Please design the worm and its shaft for a hand-turned rotary stage. Positions are along the shaft from the worm's middle, in mm.

It drives a bronze wheel: 40 teeth, axial module 1.25, pressure angle 20°, face 9, throated for an 18.5 worm, axes 33 apart. One turn moves one tooth, right hand, and the load must not drive it back. The tooth force is 200 N along the shaft, either way, and 73 N across.

Two angular contact bearings, 10x22x6, sit at 25.5 to 31.5 and 58 to 64. An M10x1 nut preloads them from 64, with a locknut behind it ending at 77. A knob of 8 bore stands against the shaft at 79 and reaches 102.5 inside; its M4 set screw is at 94.5.

The blind tunnel round the worm is 20 across and ends at −15. Greased; 300 a year.

One start of module 1.25 advances 3.93 mm a turn. On the 16 mm pitch diameter that is a 4.5° lead angle, below the flanks' 6.1° friction angle at a coefficient of 0.1, so the worm should hold its load.

The flanks slide on bronze all their life. The shaft is turned from 31CrMoV9 and nitrided, which distorts it little. Bearing seats are then ground between centres and the flanks polished. The neck and free end are 12.5 mm, just under the 12.8 mm thread root, so the threading tool runs out freely.

The worm is overhung by 28.5 mm. In the wheel's plane the moment there is 200 x 8 + 73 x 28.5 = 3.7 Nm, or 37 MPa in the 10 mm section.

The inner bearing is pressed on a 10.007 mm seat. The outer one has 10 mm and slides, or the nut could not preload the pair. The 7.97 mm stub has a flat for the set screw.

The model, in CadQuery:

```python
"""Worm shaft. The origin is the middle of the worm."""

from math import pi, radians, sqrt, tan
import cadquery as cq

PLAY = 0.03  # running fits, off the shaft
EDGE = 0.5  # chamfer on turned edges
MODULE = 1.25
TEETH = 40
PRESSURE = 20
WORM_Y = 33
LEAD, PITCH_R = pi * MODULE, TEETH * MODULE / 2
WORM_R = WORM_Y - PITCH_R
WORM_D = 2 * (WORM_R + MODULE)
WORM_DEPTH = 2.85
WORM_ROOT_GAP = 0.8
BALL_W = 6
INNER_BALL_X = 25.5
SHAFT_D = 10
WORM_HALF = 13.5
WORM_FULL = 10
NECK_D = 12.5
THREAD_END = 79
STUB_D = 8
SHAFT_END = 101
FLAT_R = 3.3
FLAT_W = 6
SET_SCREW_X = 94.5
STUB_FIT = STUB_D - PLAY
PRESS_FIT, PRESS_END = SHAFT_D + 0.007, INNER_BALL_X + BALL_W  # k5 under the inner bearing; the outer one slides, to be preloaded
WORM_END = [(NECK_D, -WORM_HALF), (WORM_D, -WORM_FULL), (WORM_D, WORM_FULL), (NECK_D, WORM_HALF)]
KNOB_END = [(NECK_D, INNER_BALL_X), (PRESS_FIT, INNER_BALL_X), (PRESS_FIT, PRESS_END), (SHAFT_D, PRESS_END + EDGE),
            (SHAFT_D, THREAD_END - EDGE), (SHAFT_D - 2 * EDGE, THREAD_END),
            (STUB_FIT, THREAD_END), (STUB_FIT, SHAFT_END - EDGE), (STUB_FIT - 2 * EDGE, SHAFT_END)]
CENTRE_HOLE_D = 3
CENTRE_HOLE = CENTRE_HOLE_D / 2 * sqrt(3)


def half_section(outline):
    """The face between the z axis and an outline of (diameter, z)."""
    points = [(0, outline[0][1]), *[(d / 2, z) for d, z in outline], (0, outline[-1][1])]
    return cq.Workplane("XZ").polyline(points).close()


root, over = WORM_D / 2 - WORM_DEPTH, WORM_D / 2 + 0.2
mouth = WORM_ROOT_GAP / 2 + (over - root) * tan(radians(PRESSURE))
groove = (
    cq.Workplane("XZ")
    .polyline([(root, WORM_ROOT_GAP / 2), (root, -WORM_ROOT_GAP / 2), (over, -mouth), (over, mouth)])
    .close()
    .sweep(cq.Wire.makeHelix(LEAD, LEAD, root), isFrenet=True)
)

shaft = half_section(WORM_END + KNOB_END).revolve(360, (0, 0), (0, 1))
for turn in range(-4, 5):
    shaft = shaft.cut(groove.translate((0, 0, (turn - 0.5) * LEAD)))

# centre holes for grinding, and the flat for the knob's set screw
for z, direction in [(-WORM_HALF, 1), (SHAFT_END, -1)]:
    shaft = shaft.cut(
        cq.Solid.makeCone(CENTRE_HOLE_D / 2, 0, CENTRE_HOLE, cq.Vector(0, 0, z), cq.Vector(0, 0, direction))
    )
flat = cq.Workplane("YZ", origin=(FLAT_R, 0, SET_SCREW_X)).rect(STUB_D, FLAT_W).extrude(STUB_D)

result = shaft.cut(flat)
```
